A motor's rear bearing must slide endways as the shaft grows, in a die-cast aluminium bracket that warms from 20 to 95 °C. This part lies between the two.
- Bearing: 28 mm outside diameter, 8 mm wide, steel; 85 N radial load, outer ring at rest.
- Bracket: seat 31 H6 (0 to +0.016 mm), 7.5 mm deep, with a shoulder at its end.
- It must never turn or creep in the bracket, and the bearing must stay free but without rattle at any temperature.
- 30,000 a year.

Straight in aluminium, a 28 mm seat would grow about 28 x 0.00001 x 75 = 0.02 mm more than the bearing, and the loose ring would wear it. A steel sleeve withstands that wear and saves more than half of that growth, so I turn one from C45 tube.

The same growth loosens the sleeve in the bracket, by 31 x 0.00001 x 75 = 0.023 mm. The outside is therefore 31.06 mm, held between 31.048 and 31.064. The least interference is 0.032 mm cold, and 0.009 mm is still left at 95 °C.

Pressing closes the thin 1.5 mm wall, so the bore is finished afterwards, in the bracket, to 28.005 to 28.020 mm: a sliding fit. The wall springs back a little as the warm bracket eases its grip. Against the hub's 2.5 mm of aluminium, the sleeve takes about 70 x 2.5 / (70 x 2.5 + 205 x 1.5) = 0.36 of the 0.023 mm, so the bore opens 0.008 mm more than the bearing grows, and somewhat more at the hub's stiff foot. On a bearing of 27.991 to 28 mm, the play of 0.005 to 0.029 mm thus becomes about 0.013 to 0.037 mm at 95 °C. That still slides, and the wave washer behind the bearing, which presses on its outer ring with 110 N, keeps it from rattling. The length fills the 7.5 mm seat. Lead-ins of 0.4 mm on all edges start the sleeve in the bracket and the bearing in the sleeve.

The part in CadQuery (millimetres):

```python
"""Bearing liner. The 6001 slides in it. The bore is sized last, after the liner is pressed into its bracket."""

import cadquery as cq

LEAD_IN = 0.4
REAR_BEARING = (12, 28, 8)
LINER_D, LINER_L = 31, 7.5  # steel seat of the floating bearing
LINER_PRESS, LINER_PLAY = 0.06, 0.01  # H6/t6, which stays tight in the hot bracket, and the play round the bearing

outside = LINER_D + LINER_PRESS
bore = REAR_BEARING[1] + LINER_PLAY
length = LINER_L

ring = (
    cq.Workplane("XY")
    .circle(outside / 2)
    .circle(bore / 2)
    .extrude(length)
    .edges("%CIRCLE")
    .chamfer(LEAD_IN)
)

result = ring
```
